Eight thousand a year, eight per airplane: each end of each wooden wing spar needs a metal fitting that takes the wing's load out to the fuselage.

Measure along the spar from the panel's end face. The spar is 10 mm thick and offers a flat face at least 14 mm above the bolt line, where a corner gusset is glued on, and 17 mm below it. Three M5 bolts pass through it at 35, 75 and 115 mm. The first 12 mm of the panel is an end rib with an opening 22 mm high, centred on the bolt line, that reaches 3.1 mm out from the spar's face, and your part must pass through it. An M6 bolt sits 14 mm outside the end face, on the same line, and joins a 3 mm steel lug that lies flat against your part: on the spar's side of it at the front spar, on the other side at the rear one.

In a 3 g pull-out 2.1 kN presses along the spar. Expect rain and oil.

Spar and lug both lie flat against it, on the same face or on opposite ones, so this is a flat strap, laser-cut from 3 mm S355, tumbled and painted.

Through the end rib it is 16 mm wide, which leaves 3 mm above and below in the 22 mm opening. Behind the rib it widens to 24 mm for the M5 bolts, and that still stays on the spar's face. The outer end is an 8 mm radius round the M6 hole.

The narrow part decides the thickness. Direct pressure is 2,100 / (16 x 3) = 44 MPa. Strap and lug lie side by side, so their middles are 3 mm apart and the load also bends the strap: at worst 2,100 x 3 / 24 = 262 MPa. Together that is 306 MPa, under the yield of 355. A 2 mm strap against the same lug would reach about 560. A strap thicker than 3 mm wouldn't pass the rib, whose opening leaves 3.1 mm beside the spar; where paint makes it tight, a file eases the wood.

Holes are 5.5 and 6.6 mm, normal clearance. The strap is symmetrical about its bolt line, so one piece fits all eight places.

The model, in CadQuery:

```python
"""Root strap."""

import math
import cadquery as cq

PLATE = 3  # the strap's thickness
CLEAR = {2: 2.4, 3: 3.4, 4: 4.5, 5: 5.5, 6: 6.6, 8: 9}  # clearance holes, ISO 273
END_RIB_T = 12
TENON = 16
ROOT_ROW = (-40, 0, 40)
STRAP_AT = 75
STRAP_BOLTS, STRAP_EYE, STRAP_W = [STRAP_AT + x for x in ROOT_ROW], 14, 24  # from the panel's end

neck, first, last = END_RIB_T + 2, STRAP_BOLTS[0], STRAP_BOLTS[-1]
r0, r1 = TENON / 2, STRAP_W / 2

# the flank is tangent to the circles at the neck and at the first bolt
spread = math.acos((r0 - r1) / (first - neck))
flank_x = neck + r0 * (1 - math.sin(spread)) / math.cos(spread)  # where it leaves the narrow end
tangent_x, tangent_y = first + r1 * math.cos(spread), r1 * math.sin(spread)

outline = (
    cq.Workplane("XY")
    .moveTo(-STRAP_EYE, r0)
    .lineTo(flank_x, r0)
    .lineTo(tangent_x, tangent_y)
    .tangentArcPoint((first, r1), relative=False)
    .lineTo(last, r1)
    .threePointArc((last + r1, 0), (last, -r1))
    .lineTo(first, -r1)
    .tangentArcPoint((tangent_x, -tangent_y), relative=False)
    .lineTo(flank_x, -r0)
    .lineTo(-STRAP_EYE, -r0)
    .threePointArc((-STRAP_EYE - r0, 0), (-STRAP_EYE, r0))
    .close()
)

result = (
    outline.extrude(PLATE)
    .faces(">Z")
    .workplane(origin=(0, 0, 0))
    .pushPoints([(-STRAP_EYE, 0)])
    .hole(CLEAR[6])
    .faces(">Z")
    .workplane(origin=(0, 0, 0))
    .pushPoints([(x, 0) for x in STRAP_BOLTS])
    .hole(CLEAR[5])
)
```
